- Takes the end play out of a motor's two bearings, then stays locked in service and carries the rotor's rearward thrust.
- Datum: the rear bell's outer face, on the axis.
- Bell: tapped M15 x 1, from the face to 4.7 mm deep.
- Inside, it pushes on a ring whose face lies 5.9 mm deep.
- A turning shaft end, 11.4 mm across, reaches to that same depth and may come a little nearer.
- A 9.5 mm lead screw runs through the middle.
- Outside, a sheet lock nut, M15 x 1 and 2.1 mm high, jams on the bell. The adjuster must be held still while that nut is tightened.
- Thrust 150 N; the setting is 5 degrees past the end of the play.
- Its outer end stays in view, in indoor air. Yearly need: 10,000.

Five degrees of a 1 mm thread is 0.014 mm, fine enough to set a light preload by hand. The adjuster is a threaded sleeve, 8.8 mm long, turned from bar.

It stands 2.9 mm out of the bell, so its end shows above the 2.1 mm lock nut. A slot across that end, 1.5 mm wide and 1.5 mm deep, lets a forked tool hold it while the nut is tightened.

The bore is 10.2 mm and clears the lead screw by about 0.3 mm a side. At the inner end it opens to 12.1 mm for 2.2 mm of length. The turning shaft can then enter without rubbing, and a flat end is left to push on the ring.

The thread runs the whole length, with 0.55 mm chamfers at both ends, because bell and lock nut use different parts of it. Stainless steel 303 cuts freely and keeps the visible end from rusting.

The part in CadQuery (millimetres):

```python
"""Bearing adjuster. Its inner end is z = 0, 5.9 below the bell's face under the lock nut, and +z points out of the bell."""

import cadquery as cq

PILOT_H = 1.6
FRONT_BELL_L = 9
REAR_BELL_L = 14
SHEET_T = 0.5
STATOR_SHEETS = 35
BEARING_W = 5
LIP_T = 2.6  # wall in front of the front bearing
BEARING_SPAN = 26.5
ADJUSTER_D = 15
ADJUSTER_PROUD = 3  # from the outer part of the bell's face, which lies 0.1 lower than the part under the lock nut
ADJUSTER_BORE_D = 10.2
ADJUSTER_RECESS_D = 12.1  # keeps clear of the shaft's nose
ADJUSTER_RECESS_L = 2.2
ADJUSTER_SLOT_W = 1.5
ADJUSTER_SLOT_H = 1.5
ADJUSTER_CHAMFER = 0.55
ADJUSTER_BREAK = 0.2
RING_T = 2.6
RING_RELIEF = 0.4  # in both faces, so that it works either way up
STACK_L = STATOR_SHEETS * SHEET_T
Z_STACK = PILOT_H + FRONT_BELL_L
Z_REAR_BELL = Z_STACK + STACK_L
Z_REAR_FACE = Z_REAR_BELL + REAR_BELL_L
Z_REAR_BEARING = LIP_T + BEARING_SPAN
Z_RING = Z_REAR_BEARING + BEARING_W
Z_ADJUSTER = Z_RING + RING_T - RING_RELIEF
ADJUSTER_L = Z_REAR_FACE + ADJUSTER_PROUD - Z_ADJUSTER


outer, bore, recess = ADJUSTER_D / 2, ADJUSTER_BORE_D / 2, ADJUSTER_RECESS_D / 2
adjuster = (
    cq.Workplane("XZ")
    .polyline([
        (recess, 0),
        (outer - ADJUSTER_CHAMFER, 0),
        (outer, ADJUSTER_CHAMFER),
        (outer, ADJUSTER_L - ADJUSTER_CHAMFER),
        (outer - ADJUSTER_CHAMFER, ADJUSTER_L),
        (bore + ADJUSTER_BREAK, ADJUSTER_L),
        (bore, ADJUSTER_L - ADJUSTER_BREAK),
        (bore, ADJUSTER_RECESS_L),
        (recess, ADJUSTER_RECESS_L),
    ])
    .close()
    .revolve(360, (0, 0, 0), (0, 1, 0))
)
slot = (
    cq.Workplane("XY", origin=(0, 0, ADJUSTER_L))
    .rect(ADJUSTER_SLOT_W, 2 * ADJUSTER_D)
    .extrude(-ADJUSTER_SLOT_H)
)

result = adjuster.cut(slot)
```
